We need a bracket that links a gripper's jaw to the rope that drives it, 500 a year.

Measure from the jaw block: x outward from its gripping face, z up from its lower edge, y outward from its side face. The side face is 20.8 mm long and free for the bracket up to z 5.3, with M2 threads at x 3.1 and 15.8, z 2.5. The rope is 0.45 mm thick and runs along x at z -10.8, its centre at y 1.745, lying on the bracket. A clamp 5 mm wide presses it on, with an M2 screw at x 2.8, z -12.1, and a 2 mm dowel at x 2.8, z -5.8.

Between z -9.2 and -6 the bracket passes through a plate's notch that leaves x -1.5 to 6.5 free over the full stroke. The rope pulls with 8.6 N along x, either way. When the jaws close, the blocks must meet first.

Rope and side face lie in planes 1.52 mm apart, once the rope's radius is taken off. A flat sheet of that thickness bridges them without a bend. I take stainless 304, laser-cut, then drilled, countersunk, tapped and reamed in one jig so that clamp and block holes agree.

The shape is an L. A strip 18.5 x 5 mm lies against the block on two countersunk M2 screws, and a 5 mm leg drops to z -14.6. The leg keeps at least 1.2 mm from the notch's ends. At its root the rope gives 8.6 x 10.8 / 6.3 = 15 MPa, so stiffness and room for the holes set the width, not strength. The inner corner has a 3 mm radius.

The edge stands 0.3 mm behind the gripping face, so the blocks take the closing blow. The dowel is pressed in, and the clamp screw has its thread in the sheet itself.

The model, in CadQuery:

```python
"""Follower bracket.

Origin: the clamp screw's axis, on the face that lies against the block; x outward from the gripping face, y up, z away from the block.
Heights (_Z) count from the gripper's underside; the block's lower edge is at BLOCK_Z.
"""

import cadquery as cq

M2 = 2.0
M2_CLEAR = 2.4
M2_SINK = 4.4
EDGE = 0.2
PRESS = 0.02  # interference of pressed pieces
PLATE_Z = 28.6
PLATE_T = 3.2
RAIL_Z = PLATE_Z + PLATE_T
GUIDE_H = 6.0
BLOCK_Z = RAIL_Z + GUIDE_H
BRACKET_T, STRIP_W, BRACKET_L, BRACKET_R, CORNER_R = 1.52, 5.0, 18.5, 3.0, 0.5
BRACKET_INSET = 0.3  # the cut edge stands back from the gripping face, so that block closes on block
CLAMP_SCREW_X, CLAMP_SCREW_Z = BRACKET_INSET + STRIP_W / 2, 25.7
BRACKET_SCREW_X = (3.1, 15.8)
BRACKET_TOP = BLOCK_Z + STRIP_W - CLAMP_SCREW_Z
BRACKET_HOLES = [(x - CLAMP_SCREW_X, BRACKET_TOP - STRIP_W / 2) for x in BRACKET_SCREW_X]
DOWEL_D = 2.0
DOWEL_PITCH = 6.3
DOWEL_SEAT, DOWEL_MOUTH = DOWEL_D - PRESS, DOWEL_D + 2 * EDGE


def bracket_outline(leg):
    """The strip that lies in a block's rebate, on a leg with the given corners (from the left edge round to the right)."""
    left, right, under = -STRIP_W / 2, STRIP_W / 2, BRACKET_TOP - STRIP_W
    corners = [(right, under), (left + BRACKET_L, under), (left + BRACKET_L, BRACKET_TOP), (left, BRACKET_TOP), *leg]
    return cq.Workplane("XY").polyline(corners).close()


def bracket(outline, screws, dowels):
    """A sheet of that outline, countersunk for its block, and tapped and reamed for its clamps."""
    inner_corner = (STRIP_W / 2, BRACKET_TOP - STRIP_W, BRACKET_T / 2)
    return (
        outline.extrude(BRACKET_T)
        .edges(cq.selectors.NearestToPointSelector(inner_corner))
        .fillet(BRACKET_R)
        .edges("|Z and (<X or >X or <Y)")
        .fillet(CORNER_R)
        .faces(">Z")
        .workplane(origin=(0, 0, BRACKET_T))
        .pushPoints(screws)
        .hole(M2)
        .pushPoints(BRACKET_HOLES)
        .cskHole(M2_CLEAR, M2_SINK, 90)
        .pushPoints(dowels)
        .cskHole(DOWEL_SEAT, DOWEL_MOUTH, 90)
    )


half = STRIP_W / 2

result = bracket(bracket_outline([(-half, -half), (half, -half)]), [(0, 0)], [(0, DOWEL_PITCH)])
```
